Design the tube that leads the harness through a wrist joint and turns the output encoder's ring at the far end. Measure from the outer face of the output flange, z = 0, inward.

The flange has a bore of 14.4, 7 mm long, in which the tube is bonded; the tube needs a stop there. The encoder ring, bore 14.4, sits from z = 108.5 to 118.5 against a stop and is held by an M2 set screw. Between them the tube passes a motor shaft with a bore of 16, which spins at 4,000 rpm while the tube turns at 40 at most. They must not touch. Through the tube go two 2.2 mm cores and a thin pair, and a plug of 10.2 × 5.0 mm has to pass. It carries only the harness's twist. The yearly need is 450.

The plug's diagonal is √(10.2² + 5²) = 11.4 mm, and the spinning shaft leaves 16 mm. That fixes a narrow ring for the tube: I make it 15 outside and 12 inside. The plug passes, and 0.5 mm stays free all round to the shaft.

Drawn 6061 tube comes with this bore and outside, so only the ends need turning. Both are reduced to Ø14.34, which leaves 0.03 mm a side for adhesive in the flange and lets the encoder ring slide on. In a seat only 7 mm long, that play could tilt the tube: 0.06 / 7 × 100 = 0.9 mm at 100 mm further in, where only 0.5 mm is free to the shaft. So the tube is bonded in a jig that centres its far end until the adhesive has set. The steps do the locating: one at z = 7 stops the tube in the flange, the other at z = 108.5 stops the ring. The wall at the ends is still 1.17 mm, enough to bear the set screw's tip.

The whole tube is 118.5 mm long, and its outer end lies flush with the flange.

CAD program (build123d, mm):

```python
"""Small cable tube. The flange's outer face, the brief's z = 0, lies at z = -71 here; z runs inward."""

import math
from types import SimpleNamespace as Sizes
from build123d import *

WRIST_OFFSET = 120
RATIO = 100
EFFICIENCY = 0.65
BOND = 0.06
SEAM_GAP = 0.5  # between a band and the housing that turns beside it
SMALL_SEAM = Sizes(d=84, band=85, seat=82, bore=74, width=9, n=8, m=3, screw=10)
CAP_LIP = Sizes(step=1, thick=1.4, deep=2.6, seat=4, play=0.3, draft=0.8)  # it stands in the housing, which so takes a knock on the cap
SEAL = Sizes(high=4, wide=3, back=0.8, lip=0.3, squeeze=0.1)  # springless lip seal in the housing's mouth; it runs greased on the flange's hard anodised skirt
SEAL_GAP, SKIRT = 0.2, 5
PILOT = 2
INPUT_PROUD = 7
ROTOR_OVER = 2
WINDING_GAP = 1.5
FLOOR, BEARING_WIDTH = 10, 7  # the motor carrier's rear wall
PILLAR_M = 3
PLATE, BOARD = 3, 1.6
LEGS = Sizes(first=50, last=84, screw_angle=75, step=1.5, screw=16, grip=11, window=12, undercut=1.5)  # the encoder plate stands on three legs, centred on the motor carrier
PAD = Sizes(wide=8, thick=1.5, squeezed=1.2)  # it leads the transistors' heat into the encoder plate, and so to carrier and housing
READER = Sizes(long=16, wide=6, high=3, holes=11, m=2, screw=5, gap=0.5)
RING_HIGH = 2.5
RING_HUB = 4
TUBE_STEP = 0.6  # the cable tube's turned ends
XT30 = Sizes(name="XT30", amps=15, wide=10.2, high=5.2, long=9, wall=0.5, rows=(2.6,), pins=(13.1,), pin=1.6, ways=2, pitch=5, enter=6, tail=6, cups=4, latch=0, grams=(1.2, 1), hole=1.9, pegs=None)
PICO_LOCK = Sizes(name="Pico-Lock", amps=6.5, wide=16, high=2, long=7.7, wall=0.3, rows=(1,), pins=(), pin=0, ways=6, pitch=2, enter=4, tail=2, cups=0, latch=0, grams=(0.4, 0.3), hole=0, pegs=None)
SPUR = Sizes(name="Spur", plug=XT30, core=2.2, bend=7, aside=11, window=(-7, 3, 6), colours=("red", "black"))  # 1.5 mm2, elbow to tool


def joint_sizes(**given):
    """One size of joint, with the heights of its stack worked out."""
    j = Sizes(**given)
    gear, motor = j.gear, j.motor
    j.rated = min(gear.average, math.floor(motor.torque * RATIO * EFFICIENCY + 0.01))
    j.room = j.d - 2 * j.wall
    j.register = j.room + 2 * CAP_LIP.step
    j.register_z = round(j.cut - j.register / 2 * math.tan(math.radians(j.slant)) - CAP_LIP.seat)
    j.mouth = gear.flange + 2 * SEAL_GAP
    j.seal_seat = gear.flange + 1
    j.skirt = j.seal_seat - 2 * SEAL.high
    j.seal_z = -j.out + SKIRT - SEAL.wide
    j.spigot_z = -j.out - SEAM_GAP  # where the next link's socket begins
    j.output_z = -j.out - PILOT
    j.face_z = -j.out - j.seam.width  # the output flange's outer face
    j.seat_z = j.output_z + gear.above
    j.ledge_z = j.seat_z + j.carrier.flange
    j.input_z = j.seat_z + gear.below + INPUT_PROUD
    j.rotor_z = j.input_z + 1
    j.stack_z = j.rotor_z + ROTOR_OVER
    j.rotor_end = j.stack_z + motor.stack + ROTOR_OVER
    j.floor_z = j.stack_z + motor.stack + motor.ends + WINDING_GAP
    j.bearing_z = j.floor_z
    j.brake_z = j.floor_z + FLOOR
    j.leg_z = j.brake_z - LEGS.step
    j.shaft_end = j.brake_z + j.brake.long + 0.5 + RING_HUB
    j.track_z = j.shaft_end + 0.5 + RING_HIGH
    j.plate_z = j.track_z + READER.gap + READER.high
    j.board_z = j.plate_z + PLATE + j.pillars[0]
    j.land_z = j.board_z - PAD.squeezed
    j.boss_z = j.board_z + BOARD + j.pillars[1]
    j.tube_end = j.plate_z + j.steady.wide
    j.tracks = (j.steady.d / 2 + 11, j.steady.d / 2 + 3.5)  # motor encoder, output encoder
    j.plate_d = j.pillar_circle + 9
    j.leg_bore = j.brake.d + 2
    j.leg_m = min(PILLAR_M, j.brake.m)
    j.cable_r = max((j.carrier.d + j.bus.branch.core) / 2 + 1.2, j.plate_d / 2 + 1.4 * j.bus.branch.core)  # the harness bends clear of the board's rim
    return j


SMALL = joint_sizes(
    name="Small", d=86, out=62, top=64, cut=40, slant=12, blend=5, seam=SMALL_SEAM, branch=WRIST_OFFSET - 62 - SEAM_GAP - SMALL_SEAM.width, crown=0.66,
    wall=3.5, cap_wall=2.2, ledge=8, tube=15, tube_bore=12, bus=Sizes(branch=SPUR, bore=SPUR, inlet=(14, 17), outlet=18.5), pillar_circle=59, pillars=(5, 6),
    gear=Sizes(size=17, flange=80, thick=7, circle=74, n=12, m=3, screw=20, body=64, below=28.5, above=20, bore=19, shaft=24, output=54, out_circle=40, out_screw=8, out_grip=3.5,
               input=32, in_circle=27, in_n=6, in_m=2.5, in_screw=20, in_grip=15, grams=(620, 200, 120), average=39, peak=54, speed=240),
    motor=Sizes(d=60, stack=10, ends=4.5, rim=1.8, gap_d=43, bore=33, slots=18, poles=20, torque=0.5, rpm=4000, amps=5.5, grams=(68, 70, 54), wire=1.3),
    carrier=Sizes(flange=4, sleeve=68, d=66), shaft=Sizes(shoulder=21.8, flats=18.6, bore=16),
    bearing=Sizes(name="6804", bore=20, d=32, wide=BEARING_WIDTH, land=3.8, grams=18), steady=Sizes(name="6703", bore=17, d=23, wide=4, land=3, grams=4),
    brake=Sizes(d=52, long=12, circle=45, m=2.5, screw=16, grip=9.5, torque=0.6, watts=6, grams=(125, 12)),
    bridge=Sizes(r=18.5, pitch=4.4), plug=PICO_LOCK, header=(30.5, 0, 0), wave=0.3)


def chamfered(points):
    """(diameter, z) corners of a turned outline; a third number chamfers that corner."""
    out = []
    for k, (d, z, *size) in enumerate(points):
        if not size:
            out.append((d, z))
            continue
        for other in (points[k - 1], points[(k + 1) % len(points)]):
            dr, dz = (other[0] - d) / 2, other[1] - z
            share = size[0] / math.hypot(dr, dz)
            out.append((d + 2 * dr * share, z + dz * share))
    return out


def section(points):
    """Half section for a revolve about z."""
    with BuildSketch(Plane.XZ) as half:
        Polygon(*[(d / 2, z) for d, z in chamfered(points)], align=None)
    return half.sketch


def cable_tube_outline(j):
    end, shoulder = j.tube - TUBE_STEP - BOND, j.track_z - RING_HIGH
    return [(j.tube_bore, j.face_z), (end, j.face_z, 0.2), (end, j.output_z), (j.tube, j.output_z), (j.tube, shoulder), (end, shoulder), (end, j.tube_end, 0.2), (j.tube_bore, j.tube_end)]


j = SMALL

with BuildPart() as part:
    revolve(section(cable_tube_outline(j)), Axis.Z)

result = part.part
```
